- Purpose: the rear crossbar of a patch panel's cable support, to which 24 data cables are tied one by one.
- Reference point: middle of the panel's face; x right, y back, z up, in mm.
- Cables: four groups of six, centred on x = ±53.75 and ±161.25, running back just above mid-height. Ties are 3.6 wide and must sit at least 124 behind the face.
- Side arms: upright inner faces at x = ±218.5, top edge at z = 13, rear end at y = 157.35. Along the bottom each has a ledge, top face at z = -3.5, reaching in to x = ±214.5; the inner corner has a 2 mm radius.
- Load: 50 N down, spread over the ties, with no lasting bend and about 3 mm of sag at most.
- Height: stay above z = -22.
- Hands, cables and ties rub on it; indoor air, sometimes damp.
- 30,000 a year.

Sag decides this part. It spans 437 mm, and a flat 2 mm strip with tie windows keeps only 21 mm of width: 14 mm⁴, hence 19 mm of sag under 50 N. Folding the rear edge down into a lip 13 high gives about 500 mm⁴ in the lip and rear strip alone, so about 0.5 mm and 41 MPa. The tabs lie ahead of the lip and twist it, so I expect nearer 1 mm. The lip is 428 long and passes between the ledges.

Four windows of 98 x 15 each hold six T tabs. The stem is 3.8 wide with 3.7 of straight length for a tie, and the 7.6 head stops it sliding off. The ends turn up 8.5 against the arms, rest on the ledges' inner edges and are welded to the arms.

Stainless 304 stays clean in damp air without plating. A progressive die notches, bends and pierces it. Brushing rounds the cut edges to R0.3, and those of the lip to R0.4.

The model, in build123d:

```python
"""Tie bar."""

from math import isclose
from build123d import *

GROUPS, GROUP_PITCH = 4, 107.5
PORTS = 6
GROUP_X = [(i - (GROUPS - 1) / 2) * GROUP_PITCH for i in range(GROUPS)]
T, BAR_T = 1.5, 2  # frame, ears and arms; tie bar
PUNCH_R, END_R = 0.8, 2  # least corner of a punch, corners that hands meet
WEB_Y = 14
WEB_BACK = WEB_Y + T
SUPPORT_W, SUPPORT_L = 440, 147
ARM_TOP = 13  # top edge of the side arms
ARM_REAR_H = 18
HOOK_NOSE = 3.5
HOOK_SLOT = 1.8
ARM_X = SUPPORT_W / 2
HOOK_PLAY = (HOOK_SLOT - T) / 2
HEEL_Y = WEB_BACK + HOOK_PLAY
TIP_Y = HEEL_Y - HOOK_SLOT - HOOK_NOSE
REAR_Y = TIP_Y + SUPPORT_L
BAR_W, BAR_END_H = 36, 8.5
LIP_W, LIP_H, LIP_END_H, LIP_TAPER = 428, 13, 5, 20  # stiffening fold under the rear edge
WINDOW_W, WINDOW_L, WINDOW_R = 98, 15, 2
REAR_STRIP = 6.2  # keeps the windows clear of the lip's bend
TAB_L, HEAD_W, HEAD_L, STEM_W = 9.5, 7.6, 4.2, 3.8
TAB_PITCH, TAB_GAP = 15.6, 21.3
BAR_EDGE_R, LIP_EDGE_R = 0.3, 0.4  # brushed onto the cut edges, which hands, cables and ties meet
BAR_Z = ARM_TOP - ARM_REAR_H + T
BAR_Y, FOLD_Y = REAR_Y - BAR_W, REAR_Y - 2 * BAR_T
WINDOW_Y = REAR_Y - REAR_STRIP - WINDOW_L
TAB_X = sorted(side * (TAB_GAP / 2 + i * TAB_PITCH) for side in (-1, 1) for i in range(PORTS // 2))


def depth(y):
    """The plane at y behind the face; its x and y are the panel's x and z, and it looks to the front."""
    return Plane.XZ.offset(-y)


def bent(points, t):
    """Section of a sheet whose middle runs through the points."""
    with BuildSketch() as section:
        with BuildLine():
            FilletPolyline(*points, radius=t + t / 2)
        trace(line_width=t)
    return section.sketch


def tie_window():
    """A window of the bar with its six T tabs; the origin is the middle of the edge that they stand on."""
    on_edge = (Align.CENTER, Align.MIN)
    with BuildSketch() as window:
        RectangleRounded(WINDOW_W, WINDOW_L, WINDOW_R, align=on_edge)
        with Locations([(x, 0) for x in TAB_X]):
            Rectangle(STEM_W, TAB_L, align=on_edge, mode=Mode.SUBTRACT)
            with Locations((0, TAB_L - HEAD_L)):
                Rectangle(HEAD_W, HEAD_L, align=on_edge, mode=Mode.SUBTRACT)
        fillet([v for v in window.vertices() if abs(v.X) < TAB_X[-1] + HEAD_W / 2 + PUNCH_R / 2], PUNCH_R)
    return window.sketch


def cut_edges(sheet, bend_length):
    """The edges round both faces of the bar's sheet: all that run neither through it nor along a bend."""
    return [edge for edge in sheet.edges() if not isclose(edge.length, BAR_T) and not isclose(edge.length, bend_length)]


end_x, end_z = ARM_X - T - BAR_T / 2, BAR_Z + BAR_END_H
z, lip_y = BAR_Z + BAR_T / 2, REAR_Y - BAR_T / 2
with BuildPart() as lip:
    with BuildSketch(Plane.YZ):
        add(bent([(WINDOW_Y, z), (lip_y, z), (lip_y, BAR_Z + BAR_T - LIP_H)], BAR_T))
    extrude(amount=LIP_W / 2, both=True)
    # The lip tapers off toward the arms
    corners = lip.edges().filter_by(Axis.Y).group_by(Axis.Z)[0]
    chamfer(corners, LIP_TAPER, LIP_H - LIP_END_H, reference=lip.faces().sort_by(Axis.Z)[0])
    fillet(cut_edges(lip, LIP_W), LIP_EDGE_R)
with BuildPart() as bar:
    # The ends turn up inside the arms and rest on their flanges; they stop where the lip's bend begins
    with BuildSketch(depth(BAR_Y)):
        add(bent([(-end_x, end_z), (-end_x, z), (end_x, z), (end_x, end_z)], BAR_T))
    extrude(amount=BAR_Y - FOLD_Y)
    fillet(bar.edges().filter_by(Axis.X).group_by(Axis.Z)[-1], END_R)
    fillet(cut_edges(bar, FOLD_Y - BAR_Y), BAR_EDGE_R)
    add(lip)
    with BuildSketch(Plane.XY.offset(BAR_Z)):
        with Locations([(x, WINDOW_Y) for x in GROUP_X]):
            add(tie_window())
    extrude(amount=BAR_T, mode=Mode.SUBTRACT)
    fillet([edge for face in bar.faces() for wire in face.inner_wires() for edge in wire.edges()], BAR_EDGE_R)

result = bar.part
```
